A small servo turns this part through 90 degrees to free a gate with a ball on it, and a thumb must be able to turn it back with the power off. Heights are along the servo's axis from the housing floor it stands on. The floor is 4.7 mm thick with an 8.4 mm hole, and ends 6.5 mm in front of the axis. The gate's tongue, 12 mm wide, rests 4 mm up, and its tip comes to 8 mm from the axis. The servo's face is 24.5 mm up; its 5.9 mm splined shaft, with an M3 thread in its end, hangs 4 mm below that. The housing is open at the back, 13 mm from the axis. Seen from above with the gate nearest you, the part turns anticlockwise to free the gate, and the opening runs, at the floor, from 17 mm left of the axis to 30.3 mm right of it. The tongue presses with 6.4 N at rest and 38 N in a hard landing. 240 a year, in spray.

The gate's weight must not hang on the servo. The finger is 4 mm thick, so it lies on the floor with its top just under the tongue, and the load goes into the housing. It reaches 16 mm, which puts 8 mm of it under the tongue. It overhangs the floor by 9.5 mm; even at its tip, 38 N bends it with only 38 × 9.5 / 32 = 11 MPa. Journal and servo shaft keep it from tipping.

A second arm, 30 mm long and 120 degrees round from the finger, stands out through the open back as a thumb lever. Both are 12 mm wide, like the hub.

- **Hub:** rises to 23.5 mm and stays 1 mm clear of the servo.
- **Socket:** 5.81 mm wide, a little under the spline, whose hard teeth cut their own grip as the screw draws it on.
- **Journal:** 8 mm wide and 5 mm long, so it stands 0.3 mm below the floor. The screw's head then bears on the journal and does not rub on the housing.

It is milled from 6061-T6, with a 3.4 mm hole right through, and anodised.

The part in build123d (millimetres):

```python
"""Latch. Z runs up the servo's axis, with the housing floor at -12.5; the gate lies toward -Y."""

import math
from collections import namedtuple
from build123d import *

PITCH = {3: 0.5, 4: 0.7, 5: 0.8, 6: 1.0, 8: 1.25}
CLEAR = {3: 3.4, 4: 4.5, 5: 5.5, 6: 6.6, 8: 9}
Drilled = namedtuple("Drilled", "at along d depth kind", defaults=["plain"])  # kind: plain, ream, tap or blind tap
Z = Vector(0, 0, 1)
ON_BASE = (Align.CENTER, Align.CENTER, Align.MIN)


def toward(angle):
    return Vector(math.cos(math.radians(angle)), math.sin(math.radians(angle)))


def facing(at, way):
    """A place at `at` whose z axis points along `way`."""
    return Plane(Vector(at), z_dir=Vector(way)).location


GATE_Z = -5.5
GATE_T = 6
LATCH_HUB_D = 12
LATCH_JOURNAL_D = 8
LATCH_JOURNAL_L = 5
LATCH_REACH = 16
LATCH_T = 4
LATCH_TOP = 11
THUMB_REACH = 30
THUMB_ANGLE = 30
LATCH_Z = GATE_Z - GATE_T / 2 - LATCH_T
SERVO_Z = 12
SPLINE_D = 5.9
SPLINE_L = 4
LATCH_SOCKET = (SPLINE_D - 0.09, SPLINE_L - (SERVO_Z - LATCH_TOP))


def rod(at, along, d, length, mode=Mode.ADD):
    with Locations(facing(at, along)):
        Cylinder(d / 2, length, align=ON_BASE, mode=mode)


def drill(holes):
    """Cuts holes; a blind thread has its core hole three pitches deeper."""
    for hole in holes:
        rod(hole.at, hole.along, hole.d, hole.depth, Mode.SUBTRACT)
        if hole.kind == "blind tap":
            rod(hole.at, hole.along, round(hole.d - PITCH[hole.d], 1), hole.depth + 3 * PITCH[hole.d], Mode.SUBTRACT)


def latch_finger():
    with BuildSketch(Plane.XY.offset(LATCH_Z)) as finger:
        for reach, angle in ((LATCH_REACH, -90), (THUMB_REACH, THUMB_ANGLE)):
            with Locations(toward(angle) * (reach - LATCH_HUB_D / 2) / 2):
                SlotOverall(reach + LATCH_HUB_D / 2, LATCH_HUB_D, rotation=angle)
        fillet(finger.vertices().sort_by_distance(toward((THUMB_ANGLE - 90) / 2) * LATCH_HUB_D / 2)[0], LATCH_HUB_D / 2)
    return finger.sketch


with BuildPart() as latch:
    extrude(latch_finger(), LATCH_T, dir=Z)
    rod(Z * LATCH_Z, Z, LATCH_HUB_D, LATCH_TOP - LATCH_Z)
    rod(Z * LATCH_Z, -Z, LATCH_JOURNAL_D, LATCH_JOURNAL_L)
    drill([Drilled(Z * LATCH_TOP, -Z, *LATCH_SOCKET), Drilled(Z * LATCH_TOP, -Z, CLEAR[3], 30)])

result = latch.part
```
